- The lower cross-bar of a pallet stacker's fork carriage. Forks lean on its face and hook under its lip. 300 a year.
- Datum: the face that the forks touch, and the end of the lip, which points down.
- Interface to ISO 2328 class 2A: lip 16 mm thick and 13 mm high, flush with the face. The hook's throat is 17 mm wide; its nose, behind the lip, is 12 mm high.
- Forks are 100 mm wide, centred 265 mm left and right.
- Two 20 mm side plates meet the bar's back, 196 to 216 mm from the middle.
- A 25 mm plate that takes the chains' pull, 11.3 kN upward, meets the back from 75 to 100 mm above the datum.
- A 6 mm thick sensor lug is welded to the bar's middle. It hangs below the bar and fills the space behind the lip there.
- Each fork presses the bar backwards with 8.3 kN, from 500 kg at 600 mm from its shank and its own 46 kg.
- Forks are changed by the user and slide on the lip.

The forks press outboard of the side plates, so the bar's ends work as short cantilevers. From the side plate's outer face to the fork's centre is 49 mm: 8.3 kN x 49 = 407 N m. A 30 mm thick bar takes that with about 31 MPa, even at the rebate, and stays stiff.

Its height of 98 mm gives the chain plate almost its full 25 mm to weld to. At 650 mm long, it runs 10 mm past the outer edge of each fork.

I saw it from S355 flat bar, which welds well. Only the standard's faces need accuracy, so the lip's end and a rebate behind it are milled. The rebate is 14 mm wide and 13 mm deep, so the hook's 12 mm nose doesn't touch its floor. It runs the full length, which lets the cutter pass straight through and each fork slide anywhere on its own side of the sensor lug.

CAD program (CadQuery, mm):

```python
"""Lower bar. Its lip points up, on the fork face X = 0."""

import cadquery as cq

BAR_H = 98
BAR_T = 30
BAR_HALF = 325
LIP = (16, 13)

result = (
    cq.Workplane("XZ")
    .polyline([
        (0, 0),
        (-LIP[0], 0),
        (-LIP[0], -LIP[1]),
        (-BAR_T, -LIP[1]),
        (-BAR_T, -BAR_H),
        (0, -BAR_H),
    ])
    .close()
    .extrude(BAR_HALF, both=True)
)
```
